Four battery packs of 9 kg ride on this tray under a drone's frame, pulling at up to 2.1 g. Datum: tray centre.

- Packs: 200 × 148 mm, centred at (±107.5, ±79); they need air from below. Each has an M6 hold-down screw from below at (±187.5, ±79).
- Brackets: x = -150, 0, 150, y = ±190; M4 at ±17.5 in y from there. Their feet reach 23 mm from y = ±190.
- Pack rails: M4 at x = ±60, ±185 on y = 0, ±158.
- Pack stops: M4 at (0, ±79), ±35 in y.
- Leads pass in 8 mm grommet holes at (-16, 170) and (±40, 170).
- Outdoors; 60 a year.

The tray is a flat sheet with many holes, so laser cutting does all of it, with no tool to buy. I choose 6061-T6, 3 mm thick, cut to 412 × 426 mm so that it covers the brackets' feet.

Eight windows, 66 × 104 mm, lie under the packs for cooling and lower mass. They also make the weak section: 148 mm of width is left between them. The packs' 740 N at 2.1 g bends the sheet there with about 40 N m. Over 222 mm³ that is 180 MPa, against a yield of 276 MPa. This counts the sheet alone, without help from the stiff packs held down on it. Larger windows would eat that margin. Their 15 mm corners keep the stress from peaking.

CAD program (build123d, mm):

```python
"""Battery tray."""

from collections import namedtuple
from build123d import *

LEG_Y = 190
HANGER_HALF = 23
HANGER_SCREW = 17.5
TRAY_T = 3
TRAY_HALF = LEG_Y + HANGER_HALF
BATTERY_HALF, BATTERY_HANGERS = 206, (-150, 0, 150)
PACK = (200, 148, 146)
PACK_LANE = 79
PACK_SCREW = 80
RAIL_SCREWS = (-185, -60, 60, 185)
RAIL_YS = (-2 * PACK_LANE, 0, 2 * PACK_LANE)
STOP_W = 15
STOP_SCREW = 35
TRAY_WINDOW, WINDOW_XS = (66, 104, 15), (54, 134)
HOOK_LEAD, AERIAL_LEADS, GROMMET_HOLE = (-16, 170), [(-40, 170), (40, 170)], 8
PITCH = {3: 0.5, 4: 0.7, 5: 0.8, 6: 1}
CLEAR = {3: 3.4, 4: 4.5, 5: 5.5, 6: 6.6}
CUT = Mode.SUBTRACT
Z = Vector(0, 0, 1)
Bore = namedtuple("Bore", "at along d depth kind", defaults=["drill"])      # kind: drill, ream, or tap with depth of thread


def drill(bores):
    """Takes the holes out of the piece that is being built. A thread is drilled two pitches deeper."""
    shapes = []
    for b in bores:
        start = Plane(origin=Vector(b.at) - Vector(b.along) * 0.5, z_dir=b.along)
        hole = Solid.make_cylinder(b.d / 2, b.depth + 0.5, start)
        shapes.append(hole + Solid.make_cylinder((b.d - PITCH[b.d]) / 2, b.depth + 0.5 + 2 * PITCH[b.d], start) if b.kind == "tap" else hole)
    add(shapes, mode=CUT)


def down(points, d, t, kind="drill"):
    return [Bore((x, y, t), -Z, d, t, kind) for x, y in points]


def corners_of(x, y):
    return [(i * x, j * y) for i in (-1, 1) for j in (-1, 1)]


LEADS = [HOOK_LEAD, *AERIAL_LEADS]


def hanger_screws(xs):
    return [(x, y + v) for x in xs for y in (-LEG_Y, LEG_Y) for v in (-HANGER_SCREW, HANGER_SCREW)]


PACK_X = (STOP_W + PACK[0]) / 2
RAIL_SPOTS, STOP_SPOTS = [(x, y) for x in RAIL_SCREWS for y in RAIL_YS], [(0, s * PACK_LANE + v) for s in (-1, 1) for v in (-STOP_SCREW, STOP_SCREW)]
THUMB_SCREWS = corners_of(PACK_X + PACK_SCREW, PACK_LANE)
BATTERY_HOLES = down(hanger_screws(BATTERY_HANGERS) + RAIL_SPOTS + STOP_SPOTS, CLEAR[4], TRAY_T) + down(THUMB_SCREWS, CLEAR[6], TRAY_T) + down(LEADS, GROMMET_HOLE, TRAY_T)


def battery_sketch():
    with BuildSketch() as sketch:
        RectangleRounded(2 * BATTERY_HALF, 2 * TRAY_HALF, 5)
        with Locations(*[at for x in WINDOW_XS for at in corners_of(x, PACK_LANE)]):      # cooling windows
            RectangleRounded(*TRAY_WINDOW, mode=CUT)
    return sketch.sketch


with BuildPart() as tray:
    extrude(battery_sketch(), amount=TRAY_T)
    drill(BATTERY_HOLES)

result = tray.part
```
